- Lets a toy's foot roll forward and locks when it is pushed back.
- Datum: middle of the axle, a 2 mm steel pin.
- Two soft rubber rings form the running face: 12 mm outside, 5.9 mm bore, 5 mm wide, centred 4.7 mm to each side. They must not creep round.
- A nylon pawl, 2.6 mm thick, drops in between them from a pivot 8 mm behind and 7.5 mm above the axle. It has only its own weight to engage with.
- Fixed faces at 7.65 mm to each side limit end play.
- Load: 1.5 N of weight with the other foot unloaded, and as much again in grip at the floor when locked.
- Lost motion before it locks should stay near 3 mm at the floor.
- Household dust; four per toy, so 800,000 a year.

Lost motion sets the tooth count: twelve teeth under a 12 mm ring give π × 12 / 12 = 3.1 mm at most. More teeth would be lower and harder for a light pawl to catch. These stand 0.9 mm high, from 3.7 to 4.6 mm radius. One flank is radial and locks; the other slopes and lifts the pawl.

Locked, 1.5 N at 6 mm radius becomes about 2.2 N on a tooth, so plastic is ample. Acetal slides well on the steel axle and against the nylon pawl. Ratchet, hub and both seats are one moulding, parted round the middle.

The ratchet is 4 mm wide for a 2.6 mm pawl. On each side a 6.4 mm seat stretches its ring by 8 per cent. Eight shallow flutes let the rubber sink in, so that it can't creep, and no glue is needed.

The bore is 2.2 mm, loose enough to turn with some dust in it. The roller is 15 mm long, with 0.15 mm of end play each side.

The model, in build123d:

```python
"""Roller. A ratchet wheel between two seats for treads. The steep flanks meet the pawl when the foot is pushed back."""

import math
from build123d import *

DRAFT = 1.0
RIB_DRAFT = 0.5
PIN_BORE = 2.2
FLUTES = 8
TREAD_Z = (2.2, 7.2)
ROLLER_D = 6.4
RATCHET = (3.7, 4.6)
RATCHET_TEETH = 12
RATCHET_HALF = 2


def slope(degrees):
    return math.tan(math.radians(degrees))


def polar(radius, degrees, at=(0, 0)):
    return at[0] + radius * math.cos(math.radians(degrees)), at[1] + radius * math.sin(math.radians(degrees))


def contour(corners, grow=0.0, z=0.0):
    """An outline as a wire at the height z, moved outward by grow."""
    points = [Vector(c[0], c[1], z) for c in corners]
    sense = math.copysign(1, sum(a.cross(b).Z for a, b in zip(points, points[1:] + points[:1])))
    turns = []
    for k, point in enumerate(points):
        a, b = (point - points[k - 1]).normalized(), (points[(k + 1) % len(points)] - point).normalized()
        bend, inward = math.atan2(a.cross(b).Z, a.dot(b)), (b - a).normalized()
        convex = math.copysign(1, bend) * sense
        point -= inward * (convex * grow / math.cos(bend / 2))
        if radius := sum(corners[k][2:]):
            radius = max(radius + convex * grow, 0.2)
            reach = radius * math.tan(abs(bend) / 2)
            turns.append((point - a * reach, point + inward * (radius / math.cos(bend / 2) - radius), point + b * reach))
        else:
            turns.append((point,))
    edges = []
    for turn, following in zip(turns, turns[1:] + turns[:1]):
        if len(turn) > 1:
            edges.append(Edge.make_three_point_arc(*turn))
        edges.append(Edge.make_line(turn[-1], following[0]))
    return Wire(edges)


def prism(corners, z0, z1, draft=RIB_DRAFT, grow=0.0):
    """An outline drawn from z0 to z1. It narrows by the draft, or widens if that is negative."""
    if not draft:
        return Solid.extrude(Face(contour(corners, grow, z0)), (0, 0, z1 - z0))
    return Solid.make_loft([contour(corners, grow, z0), contour(corners, grow - abs(z1 - z0) * slope(draft), z1)], ruled=True)


def pin(at, d, z0, z1, draft=RIB_DRAFT):
    """A round pin of the diameter d at z0, drafted like a prism."""
    plane, length = Plane((*at, z0), x_dir=(0.6, 0.8, 0), z_dir=(0, 0, z1 - z0)), abs(z1 - z0)
    return Solid.make_cone(d / 2, d / 2 - length * slope(draft), length, plane) if draft else Solid.make_cylinder(d / 2, length, plane)


def spun(points, at=(0, 0)):
    """A solid of revolution about Z from corners (radius, z, rounding)."""
    return Pos(*at) * Rot(0, 0, 127) * Solid.revolve(Plane.XZ * Face(contour(points)), 360, Axis.Z)


def bore(d, z0, z1, at=(0, 0), lead=0.3):
    """A straight bore with a lead-in at each end."""
    return spun([(0, z0), (d / 2 + lead, z0), (d / 2, z0 + lead), (d / 2, z1 - lead), (d / 2 + lead, z1), (0, z1)], at)


teeth = [polar(r, 90 + 360 * k / RATCHET_TEETH) for k in range(RATCHET_TEETH) for r in RATCHET]
end = TREAD_Z[1] + 0.3
with BuildPart() as roller:
    add(prism(teeth, -RATCHET_HALF, RATCHET_HALF, 0))
    add([spun([(0, 0), (ROLLER_D / 2 + 0.07, 0), (ROLLER_D / 2, way * (end - 0.3)), (ROLLER_D / 2 - 0.3, way * end), (0, way * end)]) for way in (1, -1)])
    add(bore(PIN_BORE, -end, end), mode=Mode.SUBTRACT)
    with PolarLocations(ROLLER_D / 2 + 0.4, FLUTES):
        add([pin((0, 0), 1.3, way * RATCHET_HALF, way * end, -DRAFT) for way in (1, -1)], mode=Mode.SUBTRACT)

result = roller.part
```
